Please design the lid of the gear case at a toy robot's waist. It shows as a 48 mm drum and carries the upper body. Datum: the spin axis, z = 0 at the torso's underside.

- Tub below: rim at z -11.6, radius 24; three 2.3 mm screws come up at radius 18.6, at 62°, 135° and 205°.
- Spindle: 8 mm, turning at 160 rpm.
- Thrust washer, 16 mm across with an 8.4 mm hole, lies at z 1 and presses down with up to 110 N.
- Two 2 mm gear pins end at (9.8, -11.0), z -9.4, and (13.0, -0.5), z -8.8. Their gears end at z -16.5 and -11.8.
- Three contact springs, 4.8 mm high with 4 mm wide feet, touch a disc at z 7.4. Feet: radii 13.5, 14, 14.5 at 100°, 180°, 260°. Tracks: radii 10.8, 14, 17.2; each contact is 11.9 mm from its 1.7 mm screw, counter-clockwise. Wires come from below.
- The collar's bore leaves 0.1 mm round the drum.

100,000 a year.

One ABS moulding joins bearing, lid and contact carrier, so that spindle, pins and contacts keep their places to each other. It opens straight along the axis.

The drum has 1.6 mm walls and a slight draft. A 13 mm neck rises to z 1. Its bore of 8.12 mm runs 3.4 mm through neck and roof. The washer bears on about 73 mm², so 110 N gives 1.5 MPa there. The load then bends the 1.6 mm roof, which needs a press test.

Inside, three 4.6 mm bosses take the screws. Two slimmer ones hang down to 0.2 mm above the gears and hold the pin ends.

The contacts' height puts their pads at z 2.6, on short posts above the roof. Each post has a screw hole, and cheeks beside it keep the foot from twisting off its track. A 2.4 mm hole next to each lets the wire come up to the spring's tail.

The model, in OpenSCAD:

```openscad
// Waist drum. The top of the waist's gear case, which shows between collar and torso.

$fn = 96;
eps = 0.01;

WALL = 1.6;
DRAFT = 0.8;
TAPER = 0.7;  // the draft of bosses and core pins
PILOT = 1.8;
BOSS = 4.6;
SMALL_PILOT = 1.35;
SMALL_BOSS = 3.8;
MODULE = 0.5;
CENTRE_PLAY = 0.05;
WAIST_TRAIN = [[10, 32], [10, 34], [10, 42]];  // 160 rpm without load; from 198 rpm the shield, which the robot carries on one arm only, would lift its base
PIN_L = 14;
PIN_SEAT = 2.02;
DRUM_R = 24;
DRUM_TOP = -0.8;
DRUM_RIM = -11.6;
WAIST_PIN_FEET = [-23.4, -22.8];
WAIST_MOTOR = [0, -15];
LAST_PIN_ANGLE = -2;
WAIST_FIRST = [-22.1, -19.6, -16.5];
WAIST_SECOND = [-19.3, -16.8, -11.8];
DRUM_SCREW_R = 18.6;
DRUM_SCREWS = [62, 135, 205];
SPINDLE_D = 8;
NECK_TOP = 1;
SPINDLE_PLAY = 0.12;
DISC_Z = 7.4;
TRACKS = [10.8, 14, 17.2];
WIPER_T = 0.2;
WIPER_FOOT = [4, -4.6, 2.8];
WIPER_RISE = 28;
WIPER_R = 0.8;
WIPER_PAD_Z = 2.6;
WIPER_FOOT_R = [13.5, 14, 14.5];
WIPER_ANGLES = [100, 180, 260];

function polar(radius, angle) = radius * [cos(angle), sin(angle)];

// The direction from a to b, in degrees.
function bearing(a, b) = atan2(b[1] - a[1], b[0] - a[0]);

// The point at given distances from a and b, left (1) or right (-1) of the line between them.
function apex(a, to_a, b, to_b, hand) =
    let (base = norm(b - a))
    a + polar(to_a, bearing(a, b) + hand * acos((pow(to_a, 2) + pow(base, 2) - pow(to_b, 2)) / (2 * to_a * base)));

function centres(stage) = MODULE * (stage[0] + stage[1]) / 2 + CENTRE_PLAY;

WAIST_PIN_2 = polar(centres(WAIST_TRAIN[2]), LAST_PIN_ANGLE);
WAIST_PIN_1 = apex(WAIST_MOTOR, centres(WAIST_TRAIN[0]), WAIST_PIN_2, centres(WAIST_TRAIN[1]), -1);
WAIST_PINS = [WAIST_PIN_1, WAIST_PIN_2];
PIN_ENDS = [WAIST_FIRST[2], WAIST_SECOND[2]];

roof = DRUM_TOP - WALL;

// A round from z0, where it has the diameter d, to z1; with draft it narrows on the way.
module peg_z(d, at, z0, z1, draft = 0) {
    length = abs(z1 - z0);
    end_r = d / 2 - length * tan(draft);
    translate([at[0], at[1], min(z0, z1)])
        cylinder(h = length, r1 = z0 < z1 ? d / 2 : end_r, r2 = z0 < z1 ? end_r : d / 2);
}

// The cored hole in which a tapping screw cuts its thread.
module pilot(at, mouth, end) {
    peg_z(PILOT + 0.1, at, mouth, end, TAPER);
}

// A through bore with a lead-in at each end.
module bore(d, z0, z1, lead = 0.2) {
    rotate_extrude()
        polygon([
            [0, z0 - eps], [d / 2 + lead, z0 - eps], [d / 2 + lead, z0], [d / 2, z0 + lead],
            [d / 2, z1 - lead], [d / 2 + lead, z1], [d / 2 + lead, z1 + eps], [0, z1 + eps]
        ]);
}

// A blind hole for one end of a gear pin.
module pin_seat(at, floor_z, mouth) {
    peg_z(PIN_SEAT, at, floor_z, mouth, -TAPER);
}

// How far the crown of the wiper's sloping arm lies from the screw.
function wiper_reach() =
    let (
        outer = WIPER_R + WIPER_T,
        arm = (DISC_Z - WIPER_PAD_Z - WIPER_T - (WIPER_R + outer) * (1 - cos(WIPER_RISE))) / sin(WIPER_RISE)
    )
    WIPER_FOOT[2] + (WIPER_R + outer) * sin(WIPER_RISE) + arm * cos(WIPER_RISE);

// Each wiper's foot, turned so that its crown runs on its own track.
module wiper_places() {
    for (i = [0 : len(TRACKS) - 1]) {
        foot = polar(WIPER_FOOT_R[i], WIPER_ANGLES[i]);
        translate([foot[0], foot[1], WIPER_PAD_Z])
            rotate(bearing(foot, apex([0, 0], TRACKS[i], foot, wiper_reach(), 1)))
                children();
    }
}

// The cheek on one side of a wiper's foot, wider towards the drum.
module cheek() {
    y = WIPER_FOOT[0] / 2;
    low = DRUM_TOP - WIPER_PAD_Z - eps;
    more = 0.1;
    polyhedron(
        points = [
            [-1.2 - more, y + 0.05 - more * 3, low], [1.2 + more, y + 0.05 - more * 3, low],
            [1.2 + more, y + 1.05 + more, low], [-1.2 - more, y + 1.05 + more, low],
            [-1.2, y + 0.05, 0.7], [1.2, y + 0.05, 0.7],
            [1.2, y + 1.05, 0.7], [-1.2, y + 1.05, 0.7]
        ],
        faces = [[0, 1, 2, 3], [4, 5, 1, 0], [7, 6, 5, 4], [5, 6, 2, 1], [6, 7, 3, 2], [7, 4, 0, 3]]
    );
}

module wiper_pad() {
    gap = WIPER_FOOT[0] / 2 + 0.05;
    peg_z(SMALL_BOSS + 0.4, [0, 0], 0, DRUM_TOP - WIPER_PAD_Z - eps, -1);
    difference() {
        for (angle = [0, 180])
            rotate(angle) cheek();
        translate([-3, -gap, 0]) cube([6, 2 * gap, 1]);
    }
}

module shell() {
    top_r = DRUM_R - (DRUM_TOP - DRUM_RIM) * tan(DRAFT);
    edge = 0.4;
    rotate_extrude($fn = 192)
        polygon([
            [0, roof],
            [DRUM_R - WALL - (roof - DRUM_RIM) * tan(DRAFT), roof],
            [DRUM_R - WALL, DRUM_RIM],
            [DRUM_R, DRUM_RIM],
            [top_r + edge * sin(DRAFT), DRUM_TOP - edge * cos(DRAFT)],
            [top_r - edge, DRUM_TOP],
            [0, DRUM_TOP]
        ]);
}

difference() {
    union() {
        shell();
        // Bearing, bosses and the wipers' pads
        peg_z(SPINDLE_D + 5, [0, 0], DRUM_TOP - eps, NECK_TOP);
        for (i = [0, 1])
            peg_z(4, WAIST_PINS[i], PIN_ENDS[i] + 0.2, roof + eps, -TAPER);
        for (angle = DRUM_SCREWS)
            peg_z(BOSS, polar(DRUM_SCREW_R, angle), DRUM_RIM, roof + eps, -TAPER);
        wiper_places() wiper_pad();
    }
    bore(SPINDLE_D + SPINDLE_PLAY, roof, NECK_TOP, 0.3);
    for (i = [0, 1])
        pin_seat(WAIST_PINS[i], WAIST_PIN_FEET[i] + PIN_L + 0.1, PIN_ENDS[i]);
    for (angle = DRUM_SCREWS)
        pilot(polar(DRUM_SCREW_R, angle), DRUM_RIM - eps, roof);
    wiper_places() {
        peg_z(SMALL_PILOT, [0, 0], eps, -5.1);
        peg_z(2.4, [WIPER_FOOT[1] - 0.4, 0], eps, -5.1);
    }
}
```
